- Job: joins the slewing actuator's output to the two upright plates that carry the arm's shoulder.
- Datum: slewing axis, heights from the hub's face.
- Hub: 80 across; four M10 threads on a 54 circle from 45°; four 8 mm dowels on a 66 circle from 24°, standing out 8.
- The hub lies in a 104 mm hole of a fixed lid, whose top is at height 7. A fixed ring in that hole reaches up to -4.
- Upright plates: 130 wide, inner faces 50 either side of the axis; each takes two M10 screws, 45 before and behind the axis, at height 19.
- Stop: a fixed screw head 16 across, 87 behind the axis, from height 7 to 17. It must end the swing at 33° either way.
- Loads: 450 N m about the axis, 450 N m tipping, each the peak of its drive.
- Seawater; 2 a year.

The hub's face lies below the lid's top, so this part needs a boss that reaches down into the lid's hole. The boss is 96 across, 4 mm clear all round, and carries a block of 130 x 100 x 20 that turns 2 mm above the lid. A recess 2 mm deep fits over the hub's 80 mm rim and centres it, and the boss still clears the fixed ring by 2 mm.

The dowels take the slewing torque: 450 / 0.033 / 4 = 3.4 kN each. The M10 screws clamp and hold the tipping moment, about 6 kN each.

The block's flat back, 65 behind the axis, is the stop face. At 33° the screw head meets it 47 mm from the middle, just inside the 50 mm half width.

Boss, block and recess have to be true to each other, so it is milled from one piece of 6061-T6, most of it from below in one set-up.

The part in OpenSCAD (millimetres):

```openscad
// Turntable. z = 0 is the block's underside, 9 above the hub's face.

$fn = 96;
eps = 0.01;

PITCH = 1.5;  // M10
CLEAR = 11;   // M10
DOWEL_L = 16;
DOWEL_PLAY = 0.1;  // ISO 2338 m6: length, and play in the piece that comes off; both patterns are milled from their pilots
SLIP = 0.05;  // play on the hub's rim, added to the recess
HUB_FACE = 8;
HUB_RECESS = 2;
DOWEL_ANGLE = 24;

// Root
seal = 80;
hub_circle = 54;
dowel = 8;
cheek_circle = 66;

// Base
top = 173;

// Pedestal
l = 130;
half = 50;
plate = 20;
boss = 96;
bottom = 190;
bolts = [45, -45];

TURNTABLE_DROP = bottom - top - HUB_FACE;  // from the block's underside to the hub's face

// Places on a bolt circle.
module ring(circle, count, start = 0) {
    for (k = [0 : count - 1])
        rotate([0, 0, start + 360 * k / count])
            translate([circle / 2, 0, 0])
                children();
}

// A hole down from a face at z = 0.
module drill(d, depth) {
    translate([0, 0, -depth])
        cylinder(d = d, h = depth + eps);
}

// Blind thread for a screw that goes in so far: the tap runs 1.5 pitches further, the drill two more.
module tap(size, engaged) {
    thread = ceil(engaged + 1.5 * PITCH);
    drill(size, thread);
    drill(size - PITCH, thread + 2 * PITCH);
}

// Blind hole for half a dowel's length.
module dowel_hole(d, play = 0) {
    drill(d + play, DOWEL_L / 2 + 0.5);
}

module pedestal_block() {
    difference() {
        translate([-l / 2, -half, 0])
            cube([l, 2 * half, plate]);
        for (side = [1, -1], x = bolts)
            translate([x, side * half, plate / 2])
                rotate([-90 * side, 0, 0])
                    tap(10, 13);
    }
}

module table() {
    difference() {
        union() {
            pedestal_block();
            translate([0, 0, -TURNTABLE_DROP - HUB_RECESS])
                cylinder(d = boss, h = TURNTABLE_DROP + HUB_RECESS + eps);
        }
        translate([0, 0, -TURNTABLE_DROP - HUB_RECESS])
            rotate([180, 0, 0])
                drill(seal + SLIP, HUB_RECESS);
        translate([0, 0, plate])
            ring(hub_circle, 4, 45)
                drill(CLEAR, plate + TURNTABLE_DROP + eps);
        translate([0, 0, -TURNTABLE_DROP])
            ring(cheek_circle, 4, DOWEL_ANGLE)
                rotate([180, 0, 0])
                    dowel_hole(dowel, DOWEL_PLAY);
    }
}

table();
```
